- A hidden link in each leg of a toy robot. With the leg shell it makes a parallelogram that keeps torso and sole level as the leg swings ±12°.
- Datum: the lower pivot axis, midway between the two faces that guide the link there, 3.4 mm apart.
- Lower pivot: a drafted plastic post, 5.42 mm thick at the inboard guide face and 5.49 mm at the outboard one.
- Upper pivot: a 4 mm steel pin, 139 mm above. The pin is held only on the inboard side, beyond a guide face 14.7 mm inboard of the datum.
- The parallelogram is just 19 mm wide, so 0.1 mm of play lets the robot lean by 0.3°.
- Load: with the feet held, 15 N on the head acts 185 mm above the hips. Over 19 mm and two links that is 73 N, push or pull.
- Greased, indoor. 200,000 a year.

Buckling governs. A plain ABS bar of 7 × 3 mm and 139 mm length would give way at about 18 N. A rib 1.8 mm wide and 4 mm high along its middle raises the weaker second moment from 16 to about 88 mm⁴. The limit becomes π² × 2200 × 88 / 139² = 99 N, against 73. That margin is modest, and the short ends without a rib reduce it, so I would test it.

The lower eye is 5.7 mm, 0.21 mm over the thick end of the post. With 0.15 mm at the upper pin, the link has 0.36 mm of play, which lets the robot lean by 1.1°. The eye's ring leaves 2 × 2.35 × 3 = 14 mm² of section, or 5 MPa.

At the top, a hub reaches 13 mm inboard from the bar to within 0.15 mm of the guide face. This long grip keeps bar and pin square to each other. The bore needs draft, so I make it narrowest, 4.15 mm, in the plane of the bar, where the force acts. The part is injection moulded, with its pins meeting there.

The part in build123d (millimetres):

```python
"""Leg link. X runs up the bar from the lower pivot's axis, and Z points outboard. Z = 0 is the bar's inboard face, 1.5 mm inboard of the datum."""

import math
from functools import cache
from itertools import combinations
from build123d import *

PIN_DRAFT = math.tan(math.radians(0.6))  # bosses and wells
X, Y, Z = Vector(1, 0, 0), Vector(0, 1, 0), Vector(0, 0, 1)
SEAM_X = 43  # of leg and foot, in one plane
HIP_Z = 196
ANKLE_Z = 57
THIGH_INNER_X = 25
END_PLAY = 0.15
HIP_PIN_D = 4
LINK_TUBE_D = 8
LINK_T, LINK_W, LINK_RIB, STRIDE_PAD = 3, 7, (1.8, 4), 3.3
LINK_HUB = SEAM_X - LINK_T / 2 - THIGH_INNER_X - STRIDE_PAD - END_PLAY  # it keeps the bar square to the pin, and bears on the guide face
LINK_EYE_D = 5.7


def spot(axis, level, u, v):
    """A point at that level on an axis; (u, v) is (y, z) across X, (x, z) across Y and (x, y) across Z."""
    return Vector(level, u, v) if axis.X else Vector(u, level, v) if axis.Y else Vector(u, v, level)


def rod(axis, at, a, b, d, end_d=None):
    """A cylinder or cone along an axis from level a to b."""
    plane = Plane(spot(axis, a, *at), x_dir=Y if axis.X else X, z_dir=axis * (b - a))
    return Solid.make_cylinder(d / 2, abs(b - a), plane) if end_d in (None, d) else Solid.make_cone(d / 2, end_d / 2, abs(b - a), plane)


def post(axis, at, tip, root, d, draft=PIN_DRAFT):
    """A drafted boss, or core pin, that has diameter d at its tip."""
    return rod(axis, at, tip, root, d, d + 2 * draft * abs(root - tip))


def turned(profile, axis=Z, at=(0, 0)):
    """A profile of (radius, level) turned about an axis."""
    return Solid.revolve(Face(Wire.make_polygon([spot(axis, level, at[0] + r, at[1]) for r, level in profile])), 360, Axis(spot(axis, 0, *at), axis))


@cache
def facet_planes(points):
    planes = {}
    for a, b, c in combinations(points, 3):
        (ux, uy, uz), (vx, vy, vz) = ([q - p for p, q in zip(a, k)] for k in (b, c))
        n = (uy * vz - uz * vy, uz * vx - ux * vz, ux * vy - uy * vx)
        if (size := math.hypot(*n)) > 1e-6:
            for nx, ny, nz in ([way * k / size for k in n] for way in (1, -1)):
                d = nx * a[0] + ny * a[1] + nz * a[2]
                if all(nx * x + ny * y + nz * z < d + 1e-7 for x, y, z in points):
                    planes[round(nx, 6), round(ny, 6), round(nz, 6)] = (Vector(nx, ny, nz), d)
    return list(planes.values())


def faceted(axis, layers, grow=0, twin=False):
    """The convex body over the corners of its layers, with every facet but the first layer moved out by grow. With grow < 0 it runs past the first layer. twin: symmetric in x."""
    points = tuple(dict.fromkeys(tuple(spot(axis, level, way * u, v)) for level, corners in layers for u, v in corners for way in ((1, -1) if twin else (1,))))
    base = axis * math.copysign(1, layers[0][0] - layers[-1][0])
    planes = [(n, d + (grow if n.dot(base) < 0.999999 else 0.5 * (grow < 0))) for n, d in facet_planes(points)]
    faces = []
    for n, d in planes:
        plane = Plane(n * d, z_dir=n)
        ring = [tuple(plane.origin + plane.x_dir * u + plane.y_dir * v) for u, v in ((-999, -999), (999, -999), (999, 999), (-999, 999))]
        for (mx, my, mz), e in ((tuple(m), e) for m, e in planes if m is not n):
            out = [mx * x + my * y + mz * z - e for x, y, z in ring]
            kept = []
            for p, q, s, t in zip(ring, ring[1:] + ring[:1], out, out[1:] + out[:1]):
                kept += [p] * (s <= 1e-8) + ([tuple(i + (j - i) * s / (s - t) for i, j in zip(p, q))] if min(s, t) < -1e-8 and max(s, t) > 1e-8 else [])
            ring = kept
        ring = [p for p, q in zip(ring, ring[1:] + ring[:1]) if math.dist(p, q) > 1e-6]
        if len(ring) > 2:
            faces.append(Face(Wire.make_polygon(ring)))
    return Solid(Shell(faces)).fix()


def corners(u, v, inset=0):
    (u0, u1), (v0, v1) = sorted(u), sorted(v)
    return [(u0 + inset, v0 + inset), (u1 - inset, v0 + inset), (u1 - inset, v1 - inset), (u0 + inset, v1 - inset)]


@cache
def make_leg_link():
    length = HIP_Z - ANKLE_Z
    with BuildPart() as part:
        with BuildSketch():
            with Locations((length / 2, 0)):
                Rectangle(length, LINK_W)
            Circle(5.2)
            Circle(LINK_EYE_D / 2, mode=Mode.SUBTRACT)
            with Locations((length, 0)):
                Circle(4.5)
        extrude(amount=LINK_T)
        add(post(Z, (length, 0), -LINK_HUB, 0, LINK_TUBE_D))
        with Locations((length, 0)):
            add(bore(HIP_PIN_D + 0.15, -LINK_HUB, LINK_T, 0.3, PIN_DRAFT, waist=LINK_T / 2), mode=Mode.SUBTRACT)
        width, height = LINK_RIB  # against buckling
        add(faceted(Z, [(LINK_T - 0.5, corners((16, length - 14), (-width / 2, width / 2))), (LINK_T + height, corners((30, length - 28), (0.1 - width / 2, width / 2 - 0.1)))]))
    return part.part


def bore(d, z0, z1, lead=0.25, draft=0, waist=None):
    """A bore along Z with a lead-in at each end, and with draft from its middle, or from the level of a waist."""
    waist = (z0 + z1) / 2 if waist is None else waist
    r0, r1 = (d / 2 + draft * abs(z - waist) for z in (z0, z1))
    return turned([(0, z0), (r0 + lead, z0), (r0, z0 + lead), *[(d / 2, waist)] * bool(draft), (r1, z1 - lead), (r1 + lead, z1), (0, z1)])


result = make_leg_link()
```
